At each end of a transfer cart the 8 mm deck runs on past the last cross member and over the end skirt, to an edge 1,750 mm from mid-length. Four upright supports carry it there.

What the part must do:
- Bridge from the cross member's web, whose outer face is 1,338 mm from mid-length, to the skirt's inner face at 1,695 mm.
- Pass the cross member's upper flange. It is 8 mm thick, lies against the deck, and reaches 57 mm out from that face.
- Carry a strip of deck about 350 mm wide under a spread load of 7.1 kPa, even if the skirt gives no support.
- Hold a junction box by two M4 screws, 1,534 and 1,646 mm from mid-length and 42 mm under the deck. Only one support at each end carries a box, but all are to be alike.

The cart is used indoors. 480 pieces a year.

This is a short cantilever with one obstacle at its root, so a flat plate on edge is enough. I laser-cut it from 8 mm S235: 357 mm long, which fills the space from web to skirt, and 100 mm high.

A notch of 58 x 9 mm in the upper corner lets the flange pass with 1 mm to spare both ways. Below it 91 mm of height remain to be joined to the web. The strip brings 0.0071 × 350 = 2.5 N/mm, over the 412 mm from the web to the deck's edge. As a cantilever that makes 2.5 × 412² / 2 = 0.21 kN m, or about 19 MPa at the notched root, so there is plenty in hand for a load that lands hard.

Two holes are tapped M4 for the junction box. In 8 mm plate the thread is two diameters long and needs no nut behind it. Every piece gets them, so the welder has no special one to look for.

The part in CadQuery (millimetres):

```python
"""End rib. x runs from the cart's mid-length toward its end, and y up from the floor."""

import cadquery as cq

DECK_L = 3500
DECK_H = 600
DECK_T = 8
UNDER_DECK = DECK_H - DECK_T
SKIRT_INSET = 50
SKIRT_T = 5
CROSS_FLANGE = 65
CROSS_T = 8
AXLE_Y, BAY = 1100, 460  # each row of wheels stands in a bay between two cross beams
BAY_OUT = AXLE_Y + BAY / 2
RIB_T = 8
RIB_H = 100
WAY_Z = 550
SPLITTER_Y = 1590
SPLITTER_SCREWS = 112
SKIRT_INNER = SKIRT_INSET + SKIRT_T
SPLITTER_HOLES = [(SPLITTER_Y + end * SPLITTER_SCREWS / 2, WAY_Z) for end in (-1, 1)]


def rib_outline(start, end, notched):
    """A rib between two places along the cart, notched for a cross beam's flange at the ends named."""
    return (
        cq.Sketch()
        .push([((start + end) / 2, UNDER_DECK - RIB_H / 2)])
        .rect(end - start, RIB_H)
        .reset()
        .push([(at, UNDER_DECK) for at in notched])
        .rect(2 * (CROSS_FLANGE - CROSS_T + 1), 2 * (CROSS_T + 1), mode="s")
        .reset()
    )


rib = (
    cq.Workplane("XY")
    .placeSketch(rib_outline(BAY_OUT + CROSS_T, DECK_L / 2 - SKIRT_INNER, [BAY_OUT + CROSS_T]))
    .extrude(RIB_T)
    .faces(">Z")
    .workplane(origin=(0, 0, 0))
    .pushPoints(SPLITTER_HOLES)
    .hole(4)
)

result = rib
```
